The last intermediate gear of a model servo carries 0.18 N m at stall and turns greased on a fixed 1.5 mm steel pin; 100,000 are needed a year.
With z = 0 at the face it rests on, it is driven at 3.5:1 by a 10-tooth pinion (module 0.4, shift 0.3, thinned 0.02 mm) 9.1 mm to one side, z 4.3 to 7.35, and drives at 3:1 a 33-tooth output wheel (module 0.5, full teeth) 11.1 mm to the other side, z -0.5 to 4.3.
Above that wheel the output shaft has a radius of 3.45 mm, and the cover's pin seat lies at z 7.35.

The output wheel lies low and the driving pinion high, so this gear has its wheel on top and its pinion hanging down. The two ratios give 35 teeth of module 0.4 and 11 teeth of module 0.5.

The pinion is the hard-worked end: 0.18 N m / 2.78 mm gives at most 65 N at its teeth, friction left out. It meshes over 4.3 mm, the whole height available. Injection-moulded glass-filled nylon suits the load, and the roots are fully rounded. A shift of 0.35 module thickens the small teeth. Thinning of 0.045 mm provides this mesh's backlash, as the output wheel keeps full teeth.

The wheel, 2.5 mm thick, starts at z 4.65, which is 0.35 mm above the output wheel. Its tip radius of 7.38 mm passes the output shaft by 0.27 mm. A ring-shaped recess in the top, 1.25 mm deep, evens out the wall so that the wheel shrinks less out of round.

The 1.54 mm bore runs the full 7.15 mm, leaving 0.2 mm of end play. Three gates sit in dimples of the hub's top.

CAD program (CadQuery, mm):

```python
"""Third gear."""

import math
import cadquery as cq

ROOT_R = 0.3
STAGES = [
    (0.3, 10, 51, 0.4, (0, 0.08)),
    (0.35, 10, 42, 0.4, (0, 0.06)),
    (0.4, 10, 35, 0.3, (0.02, 0.025)),
    (0.5, 11, 33, 0.35, (0.045, 0)),
]
PRESSURE_ANGLE, FLANK_DEPTH = 20, 0.8  # so many modules down, the flanks run into a fully rounded root
CENTRE_X, PIN_PITCH = 11.1, 9.1
CENTRES = [PIN_PITCH, PIN_PITCH, PIN_PITCH, CENTRE_X]
PIN_D = 1.5
PIN_LEAD_IN = 0.15
PIN_PLAY = 0.04
GEAR_GAP = 0.35
FACE_1, FACE_2, FACE_3, FACE_4 = 1, 1.7, 2.5, 4.3  # widths in mesh
GEAR_1_Z = 23.7
GEAR_2_Z = GEAR_1_Z + FACE_1 + GEAR_GAP
GEAR_3_Z = GEAR_2_Z + FACE_2 + GEAR_GAP
OUTPUT_TOP = GEAR_3_Z + FACE_4
WHEEL_3_Z = OUTPUT_TOP + GEAR_GAP
HUB_3_D = 6.2
RECESS_3_D = 10.6
GATE_COUNT = 3
DIMPLE_D = 1.1
DIMPLE_H = 0.15
GATES_3_R = 2.4


def toothing(stage, wheel):
    """Module, teeth, profile shift and thinning. The wheel's shift suits the centre distance."""
    module, pinion_teeth, wheel_teeth, shift, backlash = STAGES[stage]
    if wheel:
        return module, wheel_teeth, CENTRES[stage] / module - (pinion_teeth + wheel_teeth) / 2 - shift, backlash[1]
    return module, pinion_teeth, shift, backlash[0]


def tip_radius(stage, wheel):
    module, count, shift, _ = toothing(stage, wheel)
    return module * (count / 2 + 1 + shift)


def dimples(z, radius):
    """Hollows for the stubs of the gates, in a top face at height z."""
    hollow = cq.Solid.makeCone(
        DIMPLE_D / 2, DIMPLE_D / 2 - DIMPLE_H, DIMPLE_H, cq.Vector(0, 0, 0), cq.Vector(0, 0, -1)
    )
    return (
        cq.Workplane("XY", origin=(0, 0, z))
        .polarArray(radius, 0, 360, GATE_COUNT)
        .eachpoint(lambda loc: hollow.moved(loc), True)
    )


def teeth(z, stage, wheel, mate):
    """Involute outline of a stage's wheel or pinion. Toward its mate (degrees) a wheel has a tooth, a pinion a gap."""
    module, count, shift, thinning = toothing(stage, wheel)
    alpha, pitch = math.radians(PRESSURE_ANGLE), 2 * math.pi / count
    base = module * count / 2 * math.cos(alpha)
    foot, tip = module * (count / 2 - FLANK_DEPTH + shift), tip_radius(stage, wheel)
    half = (math.pi / 2 + 2 * shift * math.tan(alpha) - thinning / module) / count + math.tan(alpha) - alpha
    first, last = (math.sqrt((r / base) ** 2 - 1) for r in (max(base, foot), tip))
    rolls = [first + (last - first) * k / 4 for k in range(5)]
    flank = [(base * math.hypot(1, roll), half - roll + math.atan(roll)) for roll in rolls]
    at = lambda r, angle: (r * math.cos(angle), r * math.sin(angle))

    # deepest point of the root arc, which is tangent to the flanks
    gap = pitch / 2 - flank[0][1]
    lean = pitch / 2 - half + first
    root = foot * math.cos(gap) - foot * math.sin(gap) * math.tan(math.pi / 4 - lean / 2)

    start = math.radians(mate) + (0 if wheel else pitch / 2)
    outline = cq.Workplane("XY", origin=(0, 0, z)).moveTo(*at(foot, start - flank[0][1]))
    for k in range(count):
        turn = start + k * pitch
        rising = [at(r, turn - angle) for r, angle in flank]
        falling = [at(r, turn + angle) for r, angle in reversed(flank)]
        if foot < base:
            outline = outline.lineTo(*rising[0])
        outline = (
            outline.spline(rising[1:], includeCurrent=True)
            .threePointArc(at(tip, turn), falling[0])
            .spline(falling[1:], includeCurrent=True)
        )
        if foot < base:
            outline = outline.lineTo(*at(foot, turn + half))
        outline = outline.threePointArc(at(root, turn + pitch / 2), at(foot, turn + pitch - flank[0][1]))
    return outline.close()


GEAR_BORE = PIN_D + PIN_PLAY

wheel = WHEEL_3_Z - GEAR_3_Z
top = wheel + FACE_3
floor = top - FACE_3 / 2
draft = FACE_3 / 2 * math.tan(math.radians(5))

recess = (
    cq.Workplane("XZ")
    .polyline([
        (HUB_3_D / 2, top),
        (RECESS_3_D / 2, top),
        (RECESS_3_D / 2 - draft, floor),
        (HUB_3_D / 2 + draft, floor),
    ])
    .close()
    .revolve(360, (0, 0), (0, 1))
    .edges(cq.selectors.BoxSelector((-10, -10, floor - 0.1), (10, 10, floor + 0.1), boundingbox=True))
    .fillet(ROOT_R)
)

gear = (
    teeth(0, 3, False, 180)
    .extrude(wheel)
    .union(teeth(wheel, 2, True, 0).extrude(FACE_3))
    .cut(recess)
    .cut(dimples(top, GATES_3_R))
    .faces("<Z")
    .workplane(origin=(0, 0, 0))
    .cskHole(GEAR_BORE, PIN_D + 2 * PIN_LEAD_IN, 90)
)

result = gear
```
